Four of these clamp a plate onto the aluminium inlet flange of a vacuum pump; at 300 pumps that makes 1,200 a year. Each is drawn up by an M10 bolt, 73.5 mm from the pump's axis, with up to 10 kN. Heights count from the plate's underside. Inward, the claw hooks into a groove under the flange, from 115 to 125 mm in diameter, whose floor is 1.1 above the datum and whose corners have a 1.25 radius. The flange's underside is 0.9 below the datum. Outward, it bears in a slot in the plate, 5 wide and 4 deep, centred 83.8 from the axis, with 20 mm of straight length. The pump's neck is 114 mm across, and a shoulder starts 16.9 below the datum. Workshop air, frequent refitting.

The claw is a short lever with the bolt between toe and heel. With arms of 13.7 and 10.25 mm, a 10 kN bolt puts 4.3 kN on the toe. That bends the section at the thread, 10 mm of steel by 10.5 thick, to about 320 MPa, too much for plain steel that is refitted often. I mill it from 42CrMo4, harden it and zinc-plate it.

The toe is only 2 mm thick and 14 wide. With the claw centred in its slot, that keeps the toe on the groove's flat floor between the rounded corners, which span 58.75 to 61.25 mm in radius; at the full 20 mm width its outer corners would ride up the radius. The heel is 4.5 thick and fills the slot's depth, so the claw can't turn as the bolt is tightened. The body stops 0.6 below the flange, so only toe and heel touch.

The part in CadQuery (millimetres):

```python
"""Claw. The origin is on the bolt's axis at the claw's underside, 12 below the plate's underside; the pump's axis lies towards -X."""

import cadquery as cq

ISO_T = 12
ISO_GROOVE_DEEP = 2
RING_WEB = 3.9
NEST_DEEP = 15
CLAW_W, CLAW_H, CLAW_IN, CLAW_OUT = 20, 12, -14.7, 12.5
CLAW_BODY, CLAW_TOE, CLAW_TOE_W, CLAW_HEEL = 10.5, 2, 14, 4.5
HEEL_DEEP = 4
CLAW_HEEL_H = CLAW_H + HEEL_DEEP
CLAW_TOE_H = CLAW_H + NEST_DEEP - RING_WEB - ISO_T + ISO_GROOVE_DEEP

# the toe hooks into the ISO-K groove, the heel bears in the plate's slot
claw = (
    cq.Workplane("XZ")
    .polyline([
        (CLAW_IN, 0), (CLAW_OUT, 0), (CLAW_OUT, CLAW_HEEL_H), (CLAW_OUT - CLAW_HEEL, CLAW_HEEL_H), (CLAW_OUT - CLAW_HEEL, CLAW_BODY),
        (CLAW_IN + CLAW_TOE, CLAW_BODY), (CLAW_IN + CLAW_TOE, CLAW_TOE_H), (CLAW_IN, CLAW_TOE_H),
    ])
    .close()
    .extrude(CLAW_W / 2, both=True)
)
toe_sides = (
    cq.Workplane("XY", origin=(0, 0, CLAW_BODY))
    .pushPoints([(CLAW_IN, hand * CLAW_W / 2) for hand in (1, -1)])
    .rect(3 * CLAW_TOE, CLAW_W - CLAW_TOE_W)
    .extrude(CLAW_H)
)
claw = claw.cut(toe_sides)
claw = claw.faces("<Z").workplane(origin=(0, 0, 0)).hole(10, CLAW_H)  # M10

result = claw
```
